- Middle bone of a robot's ring finger, with a hinge at each end. Datum: the near pin at z 0, fingertip toward +z, palm side -x. Both pins lie along y.
- Near hinge, 0 to 90°: the neighbour's fork has a 9.6 slot and is 18 wide outside. Its shoulder lies 8.1 behind the pin, which is fixed in that fork.
- Far hinge, pin at z 22, 0 to 90° and never past straight: the neighbour has a tongue 9 wide that turns on the pin. The finger is 16 wide there and 15 deep.
- Pins: 3 mm steel.
- Two 0.8 mm lines pass at x -3.4 (closing, up to 110 N) and 3.4 (opening), at y -1.3.
- Near spring: 0.7 wire, 9 mean diameter, 3.9 long, on the +y side, with a 6 mm leg held by this link. The far spring's leg, of 0.6 wire, reaches 11 mm back from the far pin at x 4.25, y 4.3.
- 5 needed yearly.

Only 5.8 mm lies between the two shoulders, so tongue and fork make up most of this link. It is printed in PLA on its palm side, and the layers run along both.

The tongue is 9 wide. Its pin hole is drilled to 3.2 so that it turns; the fork's holes are 3.05, for a glued pin. The cheeks are 3.2 thick. The closing line runs from mouth to mouth and never bears on the far pin, so the pin takes a single pull of about 110 N: 110 / (2 x 3.2 x 3) = 5.7 MPa on the cheeks.

The ends are rounded to 7.75 for the swing. The fork keeps its back corner, less a bevel of 2.4 x 2.7, and the end face left there stops the next link when straight. The shoulders slope so that they meet at 91.5°, just past the limit.

A groove takes the lines past the tongue's hub. The hub is drawn out by 2.5 toward its nose, so the opening line's lever grows from 3.2 to 5.7 as the joint bends. The closing channel's mouths are rounded to R1.8, where the loaded line turns. A ring-shaped pocket beside the hub holds the near spring; a square hole takes the far spring's leg.

CAD program (FreeCAD, mm):

```python
"""Ring middle link."""

import math
import FreeCAD as App
import Part
from FreeCAD import Vector

PLAY = 0.3  # between pieces that slide
SNUG = 0.2  # between pieces that are pushed together or glued
CLOSE = 0.1  # between pieces that locate each other
TENDON_D = 0.8
CHANNEL_D = 2
MOUTH_R, MOUTH_ANGLE = 1.8, 55  # the rounding of a channel's mouth, where a loaded line turns
LENGTH, ROOT, END = 22, 18, 16
HALF, LEVERS, HUB, LOBE, TONGUE = 7.5, (-3.4, 3.4), 3.2, 2.5, 9
PIN_SEAT = 3.05
PIN_FREE = 3.2
SHOULDER_GAP = 0.6
FORK_LEAD_IN = 1
OVERTRAVEL, FORK_STOP_X = 1.5, 2  # the shoulders meet so many degrees past a joint's limit; where a fork's back corner begins
LINE_Y, GROOVE_W = -1.3, 2  # the lines run beside a digit's middle, which leaves room for the springs
POSE = 64
JOINT_LIMIT = 90
TORSION_TURNS, TORSION_GAP, LEG_ROOM, LEG_PLAY = 4, 0.05, 1.8, 0.05


class Torsion:
    def __init__(self, wire, coil, wound, legs):
        self.wire, self.coil, self.wound, self.legs = wire, coil, wound, legs


MIDDLE_SPRING = Torsion(0.7, 9, 74, (6, 11))
END_SPRING = Torsion(0.6, 8.5, 76, (6, 11))


def sin(angle):
    return math.sin(math.radians(angle))


def cos(angle):
    return math.cos(math.radians(angle))


def tan(angle):
    return math.tan(math.radians(angle))


def polar(r, angle):
    return r * cos(angle), r * sin(angle)


def turn_z(angle):
    return App.Placement(Vector(), App.Rotation(Vector(0, 0, 1), angle))


def slab(x, y, z):
    """The box between these limits."""
    return Part.makeBox(x[1] - x[0], y[1] - y[0], z[1] - z[0], Vector(x[0], y[0], z[0]))


def prism(corners, y0, y1):
    """A polygon of x and z, drawn out from y0 to y1."""
    points = [Vector(x, y0, z) for x, z in corners]
    return Part.Face(Part.makePolygon(points + points[:1])).extrude(Vector(0, y1 - y0, 0))


def slot_outline(y, radius, ends):
    """A slot along z, between the centres of its two ends."""
    low, high = sorted(ends)
    a, b = Vector(-radius, y, high), Vector(radius, y, high)
    c, d = Vector(radius, y, low), Vector(-radius, y, low)
    return Part.Wire([
        Part.Arc(a, Vector(0, y, high + radius), b).toShape(),
        Part.LineSegment(b, c).toShape(),
        Part.Arc(c, Vector(0, y, low - radius), d).toShape(),
        Part.LineSegment(d, a).toShape(),
    ])


def bell_mouth(place, above):
    """Rounds the edge of a hole that runs from a frame's origin down its -z."""
    arc = [Vector(CHANNEL_D / 2 + MOUTH_R * (1 - cos(a)) - 0.03, 0, MOUTH_R * (sin(a) - sin(MOUTH_ANGLE))) for a in (0, MOUTH_ANGLE / 2, MOUTH_ANGLE)]
    rest = Part.makePolygon([arc[2], Vector(arc[2].x, 0, above), Vector(0, 0, above), Vector(0, 0, arc[0].z), arc[0]])
    profile = Part.Face(Part.Wire([Part.Arc(*arc).toShape()] + rest.Edges))
    return profile.revolve(Vector(0, 0, 0), Vector(0, 0, 1), 360).transformed(place.toMatrix())


def coil_turns(spring):
    return TORSION_TURNS + spring.wound / 360


def coil_length(spring):
    return coil_turns(spring) * (spring.wire + TORSION_GAP) + spring.wire


def legs(spring):
    """The frames where the fixed and the moving leg leave the coil: x outward from the axis, z along the leg."""
    r, rise = spring.coil / 2, (spring.wire / 2, coil_length(spring) - spring.wire / 2)
    return [turn_z(turn) * App.Placement(Vector(r, 0, z), App.Rotation(Vector(1, 0, 0), -90 * way)) for turn, z, way in zip((0, spring.wound), rise, (-1, 1))]


def leg_room(spring, end, across):
    """The square hole for the fixed leg (0) or the moving one (1), between two heights about the wire. The leg bears on its outer wall."""
    up, wall = (1, -1)[end], spring.wire / 2 + LEG_PLAY
    room = slab((wall - LEG_ROOM, wall), sorted(up * height for height in across), (0, spring.legs[end] + PLAY))
    return room.transformed(legs(spring)[end].toMatrix())


def reach():
    """From a pin to the shoulder behind it."""
    return HALF + SHOULDER_GAP


def shoulder_slope():
    """On the palm's side both shoulders slope so that their edges meet just past the joint's limit."""
    return tan((JOINT_LIMIT + OVERTRAVEL) / 2) - reach() / HALF


def finger_section(z, width):
    """A link's section."""
    x, y = HALF, width / 2
    r = min(x, y) - 1.8
    k = r * (1 - cos(45))
    p = [Vector(u, v, z) for u, v in ((x, r - y), (x, y - r), (x - r, y), (r - x, y), (-x, y - r), (-x, r - y), (r - x, -y), (x - r, -y))]
    middles = [Vector(u, v, z) for u, v in ((x - k, y - k), (k - x, y - k), (k - x, k - y), (x - k, k - y))]
    edges = []
    for i, middle in enumerate(middles):
        edges.append(Part.LineSegment(p[2 * i], p[2 * i + 1]).toShape())
        edges.append(Part.Arc(p[2 * i + 1], middle, p[(2 * i + 2) % 8]).toShape())
    return Part.Wire(edges)


def relief(way, y0, y1, pin=0.0):
    """The room about a pin, up to the shoulder on the side that way names."""
    far = way * reach()
    corners = [(16, -way * 16), (16, far), (0, far), (-16, far + way * 16 * shoulder_slope()), (-16, -way * 16)]
    return prism([(x, pin + z) for x, z in corners], y0, y1)


def round_end(way, back_too, pin=0.0):
    """What is cut off a link's end so that it can swing; a fork keeps its back corner, which stops the joint when straight."""
    back = 16 if back_too else FORK_STOP_X
    waste = prism([(-16, pin), (back, pin), (back, pin - way * 16), (-16, pin - way * 16)], -16, 16)
    waste = waste.cut(Part.makeCylinder(HALF + 0.25, 34, Vector(0, -17, pin), Vector(0, 1, 0)))
    if not back_too:
        corner = prism([(HALF + 2, pin - way * (HALF - 4.5)), (HALF + 2, pin - way * 16), (HALF - 9.5, pin - way * 16)], -16, 16)
        waste = waste.fuse(corner).removeSplitter()
    return waste


def pin_hole(diameter, pin=0.0):
    return Part.makeCylinder(diameter / 2, 32, Vector(0, -16, pin), Vector(0, 1, 0))


def spring_place(spring, turn):
    """The floor of a spring's pocket in the tongue's frame; the fixed leg's slot is turned by the preload."""
    floor = App.Placement(Vector(0, TONGUE / 2 + CLOSE - coil_length(spring), 0), App.Rotation(Vector(1, 0, 0), -90))
    return floor * turn_z(turn)


def spring_pocket(spring):
    """In the side of a tongue, under the fork's cheek: a ring round an arbor, a slot for the fixed leg, and a shallow fan in which the moving leg swings."""
    depth = coil_length(spring)
    widest = spring.coil * coil_turns(spring) / TORSION_TURNS + spring.wire
    tightest = spring.coil * coil_turns(spring) / (coil_turns(spring) + (JOINT_LIMIT - POSE) / 360) - spring.wire
    preload, beside = spring.wound - POSE, math.degrees(math.acos((spring.coil + spring.wire) / (widest + 2 * PLAY)))
    height = spring.wire + PLAY
    corners = [(0, 0)] + [polar(3 * HALF, beside - 5 + share * (preload + JOINT_LIMIT + 85 - beside)) for share in (0, 0.5, 1)]
    points = [Vector(x, y, depth - height) for x, y in corners]
    fan = Part.Face(Part.makePolygon(points + points[:1])).extrude(Vector(0, 0, height))
    fan = fan.common(Part.makeCylinder(HALF + PLAY, height, Vector(0, 0, depth - height)))
    ring = Part.makeCylinder(widest / 2 + SNUG, depth)
    pocket = ring.multiFuse([fan, leg_room(spring, 0, (-spring.wire / 2, depth - spring.wire / 2))]).removeSplitter()
    pocket = pocket.cut(Part.makeCylinder(0.9 * tightest / 2, depth))
    return pocket.transformed(spring_place(spring, POSE - spring.wound).toMatrix())


def fork_slot(way, pin):
    """The room for a tongue, with a lead-in round the inside of both cheeks."""
    slot, rim = TONGUE / 2 + PLAY, HALF + 0.3
    room = relief(way, -slot - FORK_LEAD_IN, slot + FORK_LEAD_IN, pin)
    for side in (-1, 1):
        outlines = [slot_outline(side * y, radius, (pin, pin + way * 4 * rim))
                    for y, radius in ((slot, rim - FORK_LEAD_IN), (slot + 2 * FORK_LEAD_IN, rim + FORK_LEAD_IN))]
        room = room.cut(Part.makeLoft(outlines, True, True))
    return room


def fork_cuts(spring, pin):
    way = -1
    top = spring.wire / 2 + PLAY - CLOSE
    place = App.Placement(Vector(0, 0, pin), App.Rotation()) * spring_place(spring, -spring.wound)
    leg = leg_room(spring, 1, (top - LEG_ROOM, top)).transformed(place.toMatrix())
    return [round_end(way, False, pin), fork_slot(way, pin), leg, pin_hole(PIN_SEAT, pin)]


def groove():
    """Lets the lines run past the hub of a tongue. The hub is drawn out toward the nose, so that the opening line's lever grows with the bend as the closing line's does."""
    room = relief(1, LINE_Y - GROOVE_W / 2, LINE_Y + GROOVE_W / 2)
    hub = Part.Face(slot_outline(-16, HUB - TENDON_D / 2, (-LOBE, 0))).extrude(Vector(0, 32, 0))
    return room.cut(hub)


def tongue_cuts(spring):
    side = TONGUE / 2
    return [round_end(1, True), relief(1, side, 16), relief(1, -16, -side), groove(), spring_pocket(spring), pin_hole(PIN_FREE)]


def mouth_z():
    """From a pin to the rim of the closing line's mouth, in the sloping shoulder."""
    return reach() + (CHANNEL_D / 2 + MOUTH_R * (1 - cos(MOUTH_ANGLE)) - LEVERS[0]) * shoulder_slope()


def closing_mouth(way, pin=0.0):
    """The rounding that the closing line bears on when the joint is bent."""
    place = App.Placement(Vector(LEVERS[0], LINE_Y, pin + way * mouth_z()), App.Rotation(Vector(1, 0, 0), 180 if way > 0 else 0))
    return bell_mouth(place, SHOULDER_GAP)


def straight_channels(length):
    channels = [Part.makeCylinder(CHANNEL_D / 2, length - 2 * HALF + 2, Vector(x, LINE_Y, HALF - 1)) for x in LEVERS]
    return channels + [closing_mouth(1), closing_mouth(-1, length)]


over = reach() - CLOSE
sections = [finger_section(z, width) for z, width in ((-over, ROOT), (reach(), ROOT), (LENGTH - 3, END), (LENGTH + over, END))]
link = Part.makeLoft(sections, True, True).removeSplitter()
for cut in tongue_cuts(MIDDLE_SPRING) + fork_cuts(END_SPRING, LENGTH) + straight_channels(LENGTH):
    link = link.cut(cut)

result = link.removeSplitter()
Part.show(result)
```
